Sixteen posts draw together the two body plates of a quadcopter, 2,400 posts a year.

- The plates are 2.5 mm thick. Upright struts hold their inner faces 25 mm apart, and the plates must end up tight on those struts, not on the posts.
- An M3 × 8 screw enters each end through a plate with a 3.2 mm hole.
- A post's axis is 6 mm or more from the face of the strut beside it, and 2.4 mm motor leads pass between the two.
- In flight each strut carries 20 N of thrust, 151 mm out from the inner end of its 19.5 mm seat between the plates. It can so pry the upper plate up with 20 × 151 / 19.5 = 155 N, shared by the two posts next to it.
- The rearmost pair also carries a plug holder, which will be made to suit the post.
- The plates come off for repairs, so the threads are used again and again.

The post has to pull, not prop, so I make it 24.85 mm long, 0.15 mm under the gap. Tightening the screws then springs the plates onto the struts.

It is turned from 5 mm round aluminium 6061 bar, a bar-lathe job that suits 2,400 a year. The diameter leaves 3.5 mm to the strut's face for a 2.4 mm lead, and 1 mm of wall round an M3 thread. At 78 N a post, the 12.6 mm² of metal round the thread carries about 6 MPa, so strength isn't in question; the wall is there for the thread.

An 8 mm screw reaches 5.5 mm past the plate. I tap 7.5 mm so that it never bottoms, and drill 10 mm for the tap's lead. The two holes leave nearly 5 mm solid in the middle. Both ends are alike, so the post can't go in upside down, and 0.3 mm chamfers keep burrs off the seats.

CAD program (FreeCAD, mm):

```python
"""Standoff."""

import FreeCAD as App
import Part
from FreeCAD import Vector

BODY_GAP = 25
POST_D, POST_EDGE, POST_THREAD, POST_DRILLED = 5, 0.3, 7.5, 10
POST_SHORT = 0.15  # posts are shorter than the struts' shoulders by more than both scatter, so that the plates spring onto every strut
STANDOFF_L = BODY_GAP - POST_SHORT

post = Part.makeCylinder(POST_D / 2, STANDOFF_L)
post = post.makeChamfer(POST_EDGE, [e for e in post.Edges if isinstance(e.Curve, Part.Circle)])
for end, inward in (
    (Vector(0, 0, STANDOFF_L), Vector(0, 0, -1)),
    (Vector(0, 0, 0), Vector(0, 0, 1)),
):
    post = post.cut(Part.makeCylinder(3 / 2, POST_THREAD, end, inward))  # M3
    post = post.cut(Part.makeCylinder(2.5 / 2, POST_DRILLED, end, inward))

result = post
Part.show(result)
```
